A robot shows its state by a line of light round its top edge. This is the rear piece, needed 4,000 times a year.

Requirements, from the rearmost point of the top cover's outer face, at the cover's lower edge:
- It fills the gap between the cover's edge above and the waist shell below, which is 6.1 mm at the rear and 6.4 mm at the strip's ends.
- It follows the cover's outline: a 450 mm radius bowed backward, running into 26 mm corner radii at x ±169.
- It is to be lit from x −162 to x +162.
- The cover's wall is 3.2 mm thick at its lower edge. An LED tape 2 mm thick sticks to its inner side, starts 0.2 mm above the edge and shines straight down.
- It hangs from the cover, and comes off with it.
- Door frames and trolleys scrape past, and it is wiped with household cleaners.

The light comes from above and must leave to the rear, so the strip works as a short light guide under the tape. Polycarbonate passes light and takes knocks better than acrylic. It must be a diffusing grade: in a clear one, light from the top edge meets the upright rear face at about 51° or more, past the critical angle of 39°, so it is reflected and leaves at the bottom instead. Injection moulding gives the curved ends without bending a straight profile.

The section is 5.6 mm high, to fill the gap but for a seam, and about 3.9 mm wide. Its outer face sits some 1.5 mm behind the cover's, so the cover takes the scrapes. Its inner face reaches about 5.5 mm in, past the tape's inner side at 5.2 mm, so the whole tape shines into the top edge.

The seam over the waist shell is 0.5 mm at the rear and 0.8 mm at the ends. A strip 6 mm high would clear the shell by only 0.1 mm at the rear. Glue and moulding tolerances use that up, and the strip could then bear on the shell and push the cover up.

About 1.5 mm of the strip's top edge lies under the cover's own wall, and this land is glued. Screws or clips would show as dark spots in the line. The strip keeps one section over its whole 324 mm width, so brightness has no steps from the shape.

CAD program (CadQuery, mm):

```python
"""Light strip rear. x: to the robot's right, y: forward, z: up; the rearmost point of the cover's lower edge lies at (0, -232.9, 503)."""

import math

import cadquery as cq

STRIP_Z = 497.4  # the lower face, 0.5 above the waist shell at the rear
RIM_Z = 503
RIM_CORNERS = [(169, -200, 26), (169, -141, 0)]
RIM_BACK = 450  # radius of the crowned rear
REAR_LIGHT = ((-162, 162), (-250, -170))


def block(xs, ys, zs):
    return cq.Workplane("XY", origin=(sum(xs) / 2, sum(ys) / 2, sum(zs) / 2)).box(
        xs[1] - xs[0], ys[1] - ys[0], zs[1] - zs[0]
    )


def rim(z, inset):
    """The rear end of the symmetric rim outline, moved inward by inset."""
    (x, y, radius), (x_front, y_front, _) = RIM_CORNERS
    crown = RIM_BACK - math.sqrt(RIM_BACK**2 - x**2)
    outline = (
        cq.Workplane("XY", origin=(0, 0, z))
        .moveTo(-x, y)
        .threePointArc((0, y - crown), (x, y))
        .lineTo(x_front, y_front)
        .lineTo(-x_front, y_front)
        .close()
    )
    rounded = outline.val().fillet2D(radius, outline.vertices("<Y").vals())
    return rounded.offset2D(-inset, "intersection")[0]


def loft(lower, upper):
    return cq.Workplane(obj=cq.Solid.makeLoft([lower, upper], True))


def light_strip(xs, ys):
    outer = loft(rim(STRIP_Z, 1.5), rim(RIM_Z, 1.7))
    inner = loft(rim(STRIP_Z - 1, 5.3), rim(RIM_Z + 1, 5.6))
    return outer.cut(inner).intersect(block(xs, ys, (480, 520)))


result = light_strip(*REAR_LIGHT)
```
